- Holds one end of a spring linkage: a loop or eye of 0.5 mm wire that must swing freely and never climb off. The eyes on the gears' pins are 1 mm across inside, the loops on the tail's pins 1.5 mm.
- Two pins stand on moving gears and two hang under a fixed tail; 20 a year in all.
- Seat: a 1.55 mm hole, right through a plastic boss 2.8 mm thick and at least 3.2 mm across. On the gears its mouths are countersunk to 1.85 mm. The boss face is the datum.
- Pull: 3.4 to 8.4 N, about 14° off square and toward the boss, on every stroke for 10,000 strokes.
- The spring's coil is 3.2 mm across and must not rub on the boss, so the wire's centre should lie about 2.5 mm from the face.
- The hanging pins must end within 4.4 mm of the face, because water lies below.
- Damp air, some splashes, and every tenth of a gram counts.

A small turned pin with a groove does the whole job: the groove holds the wire at its height, and a head keeps it on.

The spigot is 1.5 mm across and 2.8 mm long, to fill the hole with room for glue. A 1.9 mm peg carries the neck 2 mm away from the boss. On the gears, the countersink would leave such a peg only 0.025 mm of face all round to rest on, which tumbling can take off. So the peg stands on a collar 2.2 mm across and 0.3 mm thick, which has 0.175 mm to rest on there, and 0.325 mm at the tail. The peg isn't made so wide all the way up, because that would bring it nearer to the sloping wire and to the end of the spring's coil. The neck is 1.1 mm wide and 0.9 mm across, so a 0.5 mm wire turns in it freely. With a head 2 mm across and 0.5 mm thick, the pin ends 3.6 mm from the face.

The load acts in the middle of the neck. At the foot of the neck the bending is 8.4 × 0.55 / 0.0716 = 65 MPa. At the boss face it is 8.4 × 2.55 / 0.331 = 65 MPa, so neither section is wasted. Aluminium 7075 takes that at about a third of steel's weight.

It is turned spigot first and parted off at the head, then tumbled and anodised.

The model, in CadQuery:

```python
"""Spring pin. Its shoulder lies on z = 0; the neck keeps the hook or link at its height."""

import cadquery as cq

SPIGOT_D, SPIGOT_L = 1.5, 2.8
COLLAR_D, COLLAR_T = 2.2, 0.3  # rests on the boss outside the gears' 1.85 countersinks, and stays below the coil
PEG_D, NECK_D, NECK_FROM, NECK_W, HEAD_D, HEAD_T = 1.9, 0.9, 2, 1.1, 2, 0.5  # the neck holds the coil clear of the tail's boss
LEAD_IN = 0.15

neck_to = NECK_FROM + NECK_W
result = (
    cq.Workplane("XZ")
    .polyline([
        (0, -SPIGOT_L), (SPIGOT_D / 2, -SPIGOT_L), (SPIGOT_D / 2, 0), (COLLAR_D / 2, 0), (COLLAR_D / 2, COLLAR_T),
        (PEG_D / 2, COLLAR_T), (PEG_D / 2, NECK_FROM), (NECK_D / 2, NECK_FROM),
        (NECK_D / 2, neck_to), (HEAD_D / 2, neck_to), (HEAD_D / 2, neck_to + HEAD_T), (0, neck_to + HEAD_T),
    ])
    .close()
    .revolve(360, (0, 0, 0), (0, 1, 0))
    .faces("<Z")
    .edges()
    .chamfer(LEAD_IN)
)
```
